On a battery cart, the charging plug needs a place to hang mouth down while the cart drives. Its nose is 40 x 18 mm and 50 mm long, under a grip of 52 x 26 mm that can rest on a rim. The plug's axis stands 24 mm from the inner face of a steel end skirt, with the 40 mm side along the skirt. A parking socket, 80 x 26 mm on top with two M4 threads 66 mm apart about the same axis, hangs underneath. On the side away from the skirt, a scissor lift is later lowered into place 27 mm from the axis. Allow for a careless pull of 200 N on the lead. Thirty a year are needed.

A flat shelf does the whole job, so this is one laser cut piece of 5 mm S235 plate, welded to the skirt by its straight back edge.

The opening is 42 x 20 mm, which leaves the nose 1 mm of play all round. The 52 x 26 mm grip overlaps its rim by 5 mm along the skirt and 3 mm across it. Two 4.5 mm holes, 66 mm apart, take the socket's screws from above.

The plate is 84 mm wide, 2 mm more than the socket at each end. It reaches 18 mm past the plug's axis, which leaves 9 mm for the lift to be lowered past it. The two free corners are rounded to 5 mm.

A 200 N pull at 24 mm from the skirt gives 4.8 N m at the root, or 14 MPa on 84 x 5 mm.

The model, in OpenSCAD:

```openscad
// Plug holster. Welded inside the end skirt. The charging plug hangs in it mouth down, in the parking socket, and is drawn out by its lead.

$fn = 96;

CART_L = 2200;
END_T = 6;
DECK_LIP = 8;
SKIRT_Y = CART_L / 2 - DECK_LIP;
INSIDE_Y = SKIRT_Y - END_T;
PLUG_AT = [450, -1062, 450];
PLUG = [40, 18, 50];
HOLSTER_T = 5;
HOLSTER_RIM = 9;
SOCKET = [80, 26, 52];
SOCKET_PITCH = 66;
eps = 0.01;

// Round holes in a sketch.
module holes(d, places) {
    for (p = places)
        translate(p) circle(d = d);
}

module rounded_rectangle(size, radius) {
    offset(r = radius)
        square([size[0] - 2 * radius, size[1] - 2 * radius], center = true);
}

SOCKET_SCREWS = [[-SOCKET_PITCH / 2, 0], [SOCKET_PITCH / 2, 0]];

x = SOCKET[0] / 2 + 2;
y = PLUG[1] / 2 + HOLSTER_RIM;
back = -INSIDE_Y - PLUG_AT[1];
corner_r = 5;

module shape() {
    hull() {
        translate([-x, back]) square([2 * x, y - corner_r - back]);
        for (side = [-1, 1])
            translate([side * (x - corner_r), y - corner_r]) circle(r = corner_r);
    }
}

module holster() {
    difference() {
        linear_extrude(height = HOLSTER_T) shape();
        translate([0, 0, -eps])
            linear_extrude(height = HOLSTER_T + 2 * eps) {
                rounded_rectangle([PLUG[0] + 2, PLUG[1] + 2], 3);
                holes(4.5, SOCKET_SCREWS);
            }
    }
}

holster();
```
